- Job: walls of the wiring box on top of a picking robot; a separate lid closes it.
- Datum: centre of the underside, x toward the front corner.
- Base below: M6 threads at (97.6, ±29.1) and (-18.4, ±96.1), 6 mm dowels at (75.5, ±40.7). The box must stay fast and earthed with its lid off.
- Lid above: M8 screws on a radius of 150 at 0, 120 and 240°, and at (37.5, ±65); sealed against dust and damp wiping.
- Rear wall, 36 above the datum: power socket at y = -4, with a 24 mm barrel, a 32 mm square flange inside and four M3 on a 24.6 square; signal socket M20 x 1.5 at y = 49, 11 mm of thread.
- Inside: a 72 mm round board at the centre and a cell in its holder, up to 30 high.
- Pull and knocks on the two cable plugs.
- 120 a year.

For 120 a year I mill a ring from 6061 plate; a casting would need a pattern and the same seats cut afterwards.

The outline is a triangle with sides 86 from the centre. The walls differ. The two slanted ones are 26 thick, because they take the lid's M8 threads, the box's own screws and an O-ring groove side by side. The rear one is only 8, so that the signal socket's 11 mm of thread reaches through it. Inside corners of radius 25 let a stout cutter do the deep walls.

The height is 58: the power socket's flange ends at 52, which leaves 6 under the lid. The four M6 stand in deep counterbores with 28 of grip, so they are reached with the lid off yet hold without it. The power socket's hole is 24.25 and plain, since its flange is screwed from outside; the other hole is M20.

The model, in CadQuery:

```python
"""Junction box."""

from math import atan2, cos, degrees, hypot, radians, sin, tan
import cadquery as cq

CLEAR = {3: 3.4, 4: 4.5, 5: 5.5, 6: 6.6, 8: 9}
PITCH = {3: 0.5, 4: 0.7, 5: 0.8, 6: 1, 8: 1.25, 10: 1.5, 12: 1.75}
LEAD_IN = 0.5
CORD_GROOVE = 2.5
CORD_DEPTH = 1.55
CORD_AWAY = 2.4  # the groove's middle from the opening that it seals
BOX_SIDE = 86
BOX_H = 58
BOX_SCREW_R = 150
BOX_CORNER = BOX_SIDE - BOX_SCREW_R / 2
BOX_WALL, BOX_REAR_WALL, ROOM_CORNER = 26, 8, 25
BOX_DOWEL_D, BOX_DOWEL_L, BOX_DOWEL_AT = 6, 16, (73, -45)  # from the middle to a side, and along it
BOX_BOLT_IN, BOX_BOLT_ALONG, BOX_BOLT_GRIP, BOX_SINK_D = 74, (-70, 64), 28, 11  # the box's own screws, under the lid
LID_THREAD_L = 19
CONNECTOR_Y, CONNECTOR_Z = (-4, 49), 36  # power, signal
CONNECTOR_M = 20
POWER_HOLE = 24.25
POWER_PATTERN = 24.6


def polar(r, angle):
    return r * cos(radians(angle)), r * sin(radians(angle))


def turned(point, angle):
    x, y = point
    return polar(hypot(x, y), degrees(atan2(y, x)) + angle)


def bolt_circle(diameter, count, start=0):
    return [polar(diameter / 2, start + 360 * k / count) for k in range(count)]


def on_side(normal, along):
    """Two places on the box's slanted sides; along counts toward the rear."""
    x, y = turned((normal, along), 60)
    return [(x, y), (x, -y)]


def drilled(diameter, depth, lead_in=0):
    """The room of a blind hole that goes down from z = 0 and ends in the drill's point."""
    r = diameter / 2
    mouth = [(r + lead_in, 0), (r, -lead_in)] if lead_in else [(r, 0)]
    return (
        cq.Workplane("XZ")
        .polyline([(0, 0), *mouth, (r, -depth), (0, -depth - r * tan(radians(20)))])
        .close()
        .revolve(360, (0, 0, 0), (0, 1, 0))
    )


def tapped(size, depth):
    """The room of a blind thread, with its tap drill three pitches deeper."""
    thread = cq.Workplane("XY").circle(size / 2).extrude(-depth)
    return drilled(size - PITCH[size], depth + 3 * PITCH[size]).union(thread)


def placed(tool, points, z=0):
    """Copies of a tool at points on the level z."""
    shape = tool.val()
    return (
        cq.Workplane("XY", origin=(0, 0, z))
        .pushPoints(points)
        .eachpoint(lambda at: shape.moved(at), True)
    )


LID_SCREWS = bolt_circle(2 * BOX_SCREW_R, 3) + on_side(BOX_SCREW_R / 2, 0)
BOX_SCREWS = [at for along in BOX_BOLT_ALONG for at in on_side(BOX_BOLT_IN, along)]
BOX_DOWELS = on_side(*BOX_DOWEL_AT)
POWER_Y, SIGNAL_Y = CONNECTOR_Y


def triangle(side, corner, x=0):
    """A rounded triangle that points along +x; side is the distance from its middle to a side."""
    points = [(x + px, py) for px, py in bolt_circle(4 * side, 3)]
    return cq.Sketch().polygon([*points, points[0]]).vertices().fillet(corner)


def box_outline():
    return triangle(BOX_SIDE, BOX_CORNER)


def box_room(grow=0):
    shift = (BOX_WALL - BOX_REAR_WALL) / 3  # the rear wall is thin, for the connectors
    return triangle(BOX_SIDE - BOX_WALL + shift + grow, ROOM_CORNER + grow, -2 * shift)


def seal_groove():
    """The room of the O-ring's groove round the opening, under the box's top."""
    top = cq.Workplane("XY", origin=(0, 0, BOX_H))
    outer = top.placeSketch(box_room(CORD_AWAY + CORD_GROOVE / 2)).extrude(-CORD_DEPTH)
    inner = top.placeSketch(box_room(CORD_AWAY - CORD_GROOVE / 2)).extrude(-CORD_DEPTH)
    return outer.cut(inner)


box = cq.Workplane("XY").placeSketch(box_outline()).extrude(BOX_H)
box = box.cut(cq.Workplane("XY").placeSketch(box_room()).extrude(BOX_H))
box = box.cut(seal_groove())
box = box.cut(placed(tapped(8, LID_THREAD_L), LID_SCREWS, BOX_H))
box = (
    box.copyWorkplane(cq.Workplane("XY", origin=(0, 0, BOX_H)))
    .pushPoints(BOX_SCREWS)
    .cboreHole(CLEAR[6], BOX_SINK_D, BOX_H - BOX_BOLT_GRIP)
)

dowel_hole = drilled(BOX_DOWEL_D, BOX_DOWEL_L / 2 + 4, LEAD_IN).rotate((0, 0, 0), (1, 0, 0), 180)
box = box.cut(placed(dowel_hole, BOX_DOWELS))

connector_holes = (
    cq.Workplane("YZ", origin=(-BOX_SIDE, 0, 0))
    .pushPoints([(SIGNAL_Y, CONNECTOR_Z)])
    .circle(CONNECTOR_M / 2)
    .pushPoints([(POWER_Y, CONNECTOR_Z)])
    .circle(POWER_HOLE / 2)
    .pushPoints(
        [
            (POWER_Y + a * POWER_PATTERN / 2, CONNECTOR_Z + b * POWER_PATTERN / 2)
            for a, b in ((1, 1), (-1, 1), (-1, -1), (1, -1))
        ]
    )
    .circle(CLEAR[3] / 2)
    .extrude(BOX_REAR_WALL)
)
box = box.cut(connector_holes)

result = box
```
